The robot's 1.2 kg head turns on a fixed upright spindle, and this is the turning part between them. One per robot, 60 a year.

Let z = 0 be the underside of the lower bearing. Two 25 x 37 x 7 mm bearings sit with a 30 mm spacer between them, so the stack ends at z = 44. Their outer rings turn with your part. The head's sheet frame lies on the plane z = 44; it has a 33 mm hole in its middle, and four 3.4 mm holes on a 43.5 mm circle, evenly spaced, the first 45 degrees from the head's straight rear.

Below the bearings, the spindle is 28 mm thick down to z = -8.5 and 36 mm from there on. An 8 mm pin sticks out of it to the rear at z = -13, as far as 25 mm from the axis. It must stop the head at 70 degrees each way, against 6.4 N m from the stalled servo and its gears. A fixed neck tube round it all has a 65.6 mm bore.

Both bearings need one true seat, so this is a turned aluminium sleeve, with the whole 44 mm seat bored in one chucking. It is 0.02 mm under 37 mm, which makes a light press fit. A lip with a 33 mm bore carries the lower outer ring and clears the 28 mm spindle. At the top the seat ends flush with the stack, so the head frame, with its 33 mm hole, also keeps the bearings in.

The outside is 50 mm. That puts the four M3 threads in the middle of a 6.5 mm wall, 8 mm deep, and leaves nearly 8 mm to the neck tube.

Below the lip a 10 mm apron, bored 38 mm, runs round the thicker spindle. A gap milled in it takes the pin, and its ends meet the pin at 70 degrees. At about 22 mm radius, 6.4 N m presses with 290 N, which the solid apron bears easily.

The part in CadQuery (millimetres):

```python
"""Head hub. Here z = 0 is the lip's underside, 8 mm below the lower bearing's underside; +x points to the head's rear."""

import math
import cadquery as cq


def polar(r, degrees):
    return r * math.cos(math.radians(degrees)), r * math.sin(math.radians(degrees))


def ring_of(count, pitch_circle, first=45):
    return [polar(pitch_circle / 2, first + 360 * k / count) for k in range(count)]


SPINDLE_SHANK = 36
STOP_PIN_D = 8
NECK_SEAT, NECK_BEARING_W, NECK_SPACER_L, NECK_BEARING_Z = 37, 7, 30, 1200  # bearing 6805
HUB_OD, HUB_LIP, HUB_APRON, HUB_SCREWS = 50, 8, 10, ring_of(4, 43.5)
HUB_TOP = NECK_BEARING_Z + 2 * NECK_BEARING_W + NECK_SPACER_L
NECK_STOP = 70
PITCH = {3: 0.5, 4: 0.7, 5: 0.8, 6: 1, 8: 1.25, 10: 1.5}


def turned(section):
    """A body of revolution about z from its half section (r, z)."""
    return cq.Workplane("XZ").polyline(section).close().revolve(360, (0, 0), (0, 1))


def blind_hole(d, deep, thread_deep):
    """A drilled hole with its point, down from the origin; d is the thread's diameter."""
    core = (d - PITCH[d]) / 2
    return turned([(0, 0), (d / 2, 0), (d / 2, -thread_deep), (core, -thread_deep), (core, -deep),
                   (0, -deep - core / math.tan(math.radians(59)))])


LEAD, PRESS = 0.5, 0.02  # lead-in chamfers; interference of a press fit
HUB_L_NECK, HUB_THREAD, APRON_BORE = HUB_TOP - NECK_BEARING_Z + HUB_LIP, 8, SPINDLE_SHANK + 2


def beside_stop(r, distance, side):
    """A point at that distance beside the stop pin's axis, with the head turned to its stop."""
    x, y = (a + b for a, b in zip(polar(r, NECK_STOP), polar(distance, NECK_STOP + 90)))
    return x, side * y


def hub_blank():
    r, seat, lip = HUB_OD / 2, (NECK_SEAT - PRESS) / 2, NECK_SEAT / 2 - 2
    return turned([(lip, 0), (APRON_BORE / 2, 0), (APRON_BORE / 2, -HUB_APRON), (r - LEAD, -HUB_APRON), (r, LEAD - HUB_APRON), (r, HUB_L_NECK - LEAD), (r - LEAD, HUB_L_NECK),
                   (seat + LEAD, HUB_L_NECK), (seat, HUB_L_NECK - LEAD), (seat, HUB_LIP), (lip, HUB_LIP)])


# the ends of this gap in the apron meet the spindle's pin
gap = (
    cq.Workplane("XY")
    .polyline([*[beside_stop(r, STOP_PIN_D / 2, -1) for r in (5, 40)], (60, 0), *[beside_stop(r, STOP_PIN_D / 2, 1) for r in (40, 5)]])
    .close()
    .extrude(-HUB_APRON)
)
hub = hub_blank().cut(gap)

screw_hole = blind_hole(3, HUB_THREAD + 2, HUB_THREAD)
for x, y in HUB_SCREWS:
    hub = hub.cut(screw_hole.translate((x, y, HUB_L_NECK)))

result = hub
```
